Two stainless steel electrode plates in a gas analyzer's ion source each get their voltage, at 10 mA or less, from a stiff 2 mm wire that already stands upright when the plate is lowered over it. This part sits on the plate over a 2.8 mm hole and grips the wire, which ends 4 mm above the plate; it can be reached only from the side, through a slot that is 6.2 mm wide in ceramic, and in one place 7.5 mm wide in a plate of another voltage, to which 1 mm must stay free. It works in high vacuum and is baked at 200 °C, and the yearly need is 600.

The wire has to slide in freely and be gripped afterwards from the side, so the terminal is a plain collar with one set screw. It is turned from 5.5 mm 304L bar and welded to its plate, which is also steel.

The 5.5 mm diameter comes from the slots: 0.35 mm a side in the ceramic, and 1 mm to the plate of other voltage. It also covers the 2.8 mm hole with 1.35 mm of metal all round for the weld.

The bore is 2.1 mm and goes right through, so it passes the 2 mm wire and traps no gas. The 4 mm height ends level with the wire.

One M2 thread enters at mid-height, with 1 mm of metal above and below it. The wall there is (5.5 - 2.1) / 2 = 1.7 mm thick, about four turns of the 0.4 mm pitch, which is enough for a screw that only presses on a wire.

CAD program (build123d, mm):

```python
"""Terminal."""

from types import SimpleNamespace as Sizes
from build123d import *

M2 = Sizes(d=2, pitch=0.4, clear=2.4, head=3.8, key=1.5, flats=4)
COUPLING_BORE = 2.1
TERMINAL_D = 5.5
TERMINAL_H = 4
UP = (Align.CENTER, Align.CENTER, Align.MIN)
DOWN = (Align.CENTER, Align.CENTER, Align.MAX)


def upright(r, angle, z):
    """A place off the axis, with its x pointing outward."""
    return Rot(Z=angle) * Pos(r, 0, z)


def radial(r, angle, z):
    """A place off the axis, with its z pointing outward."""
    return upright(r, angle, z) * Rot(Y=90)


def holes(places, d, depth=None):
    """Holes in the piece being built, down the z of each place; through if no depth is given."""
    with Locations(*places):
        if depth:
            Cylinder(d / 2, depth, align=DOWN, mode=Mode.SUBTRACT)
        else:
            Hole(d / 2)


def tube(d, bore, length):
    with BuildPart() as piece:
        Cylinder(d / 2, length, align=UP)
        Hole(bore / 2)
    return piece.part


with BuildPart() as terminal:
    add(tube(TERMINAL_D, COUPLING_BORE, TERMINAL_H))
    holes([radial(TERMINAL_D / 2, 0, TERMINAL_H / 2)], M2.d, TERMINAL_D / 2)

result = terminal.part
```
